- Closes the front or rear of a rover's rectangular deck frame and carries lamps and a camera, which are moved between trials.
- It lies across the ends of two slotted side rails, 20 mm wide and 40 mm high, whose centrelines are 820 mm apart.
- Each side rail's end has two M5 threads, 16 mm deep, 10 mm above and below its centre.
- The finished frame is 840 mm wide, including a 2 mm plastic cap on each end of this part.
- The frame's fixings may not stand out beyond its outer face.
- Each instrument weighs about 0.35 kg and pulls with 10 N in a knock.
- Rain and dust; two a year.

Instruments that move call for slots, so this is the side rails' own 20 × 40 mm profile, standing 40 mm high. The loads are far below what it can take. Sawn to 836 mm, it reaches 840 with its caps.

The joint goes straight through the rail into the side rails' threads, which needs no brackets in the corners. At 410 mm to each side of the middle there are two 5.5 mm holes, 20 mm apart. From the outer face each is opened to 9.5 mm, 6 mm deep. A cap head then passes the slot's lips, bears on the core and lies below the surface.

That leaves 14 mm under the head, so a 25 mm screw gets 11 mm of thread. Two screws at each corner keep the frame from twisting.

The model, in build123d:

```python
"""End rail, centred on its length along z; x is up, and y points out of the frame."""

from build123d import *

CLEAR = {3: 3.4, 4: 4.5, 5: 5.5, 6: 6.6, 8: 9}  # ISO 273 medium
CELL = 20
PROFILE_R = 1.5
CORE_D = 4.2
HEAD_SEAT = 9.5  # an M5 head passes the slot's lips and bears on the core
SLOT_W, SLOT_LIP, SLOT_ROOM, SLOT_DEPTH, SLOT_FLOOR = 6, 1.6, 11.8, 6, 5.8
DECK_W = 840
END_CAP_T = 2
RAIL_X = (DECK_W - CELL) / 2
END_RAIL_L = DECK_W - 2 * END_CAP_T
DOWN = (Align.CENTER, Align.CENTER, Align.MAX)
Y = Vector(0, 1, 0)
Z = Vector(0, 0, 1)
SIDES = (-1, 1)


def frame(origin, z_dir, x_dir=None):
    return Plane(origin, x_dir=x_dir, z_dir=z_dir).location


def holes(d, points, out=Z, depth=None):
    """Holes that enter against out: blind with a depth, else right through."""
    with Locations(*[frame(p, out) for p in points]):
        Cylinder(d / 2, depth, align=DOWN, mode=Mode.SUBTRACT) if depth else Hole(d / 2)


def cores(cells):
    return [((k - (cells - 1) / 2) * CELL, 0) for k in range(cells)]


def profile_section(cells):
    """Slotted profile, one cell or two along x."""
    flank = (SLOT_ROOM - SLOT_FLOOR) / 2
    half = [(SLOT_FLOOR / 2, -SLOT_DEPTH), (SLOT_ROOM / 2, flank - SLOT_DEPTH), (SLOT_ROOM / 2, -SLOT_LIP), (SLOT_W / 2, -SLOT_LIP), (SLOT_W / 2, 0)]
    faces = [Location((x, side * CELL / 2), 90 - side * 90) for x, _ in cores(cells) for side in SIDES] + [Location((side * cells * CELL / 2, 0), -side * 90) for side in SIDES]
    with BuildSketch() as section:
        RectangleRounded(cells * CELL, CELL, PROFILE_R)
        with Locations(*faces):
            Polygon(*half, *[(-x, y) for x, y in half[::-1]], align=None, mode=Mode.SUBTRACT)
        with Locations(*cores(cells)):
            Circle(CORE_D / 2, mode=Mode.SUBTRACT)
        if cells == 2:
            neck = (CELL - SLOT_ROOM) / 2 - SLOT_LIP
            quarter = [(SLOT_DEPTH, SLOT_FLOOR / 2), (neck, SLOT_FLOOR / 2 + SLOT_DEPTH - neck), (neck, CELL / 2 - SLOT_LIP)]
            upper = quarter + [(-x, y) for x, y in quarter[::-1]]
            Polygon(*upper, *[(-x, -y) for x, y in upper], align=None, mode=Mode.SUBTRACT)
    return section.sketch


END_RAIL_HOLES = [(x, CELL / 2, side * RAIL_X) for side in SIDES for x, _ in cores(2)]

with BuildPart() as rail:
    extrude(profile_section(2), END_RAIL_L / 2, both=True)
    holes(CLEAR[5], END_RAIL_HOLES, Y)
    holes(HEAD_SEAT, END_RAIL_HOLES, Y, SLOT_DEPTH)

result = rail.part
```
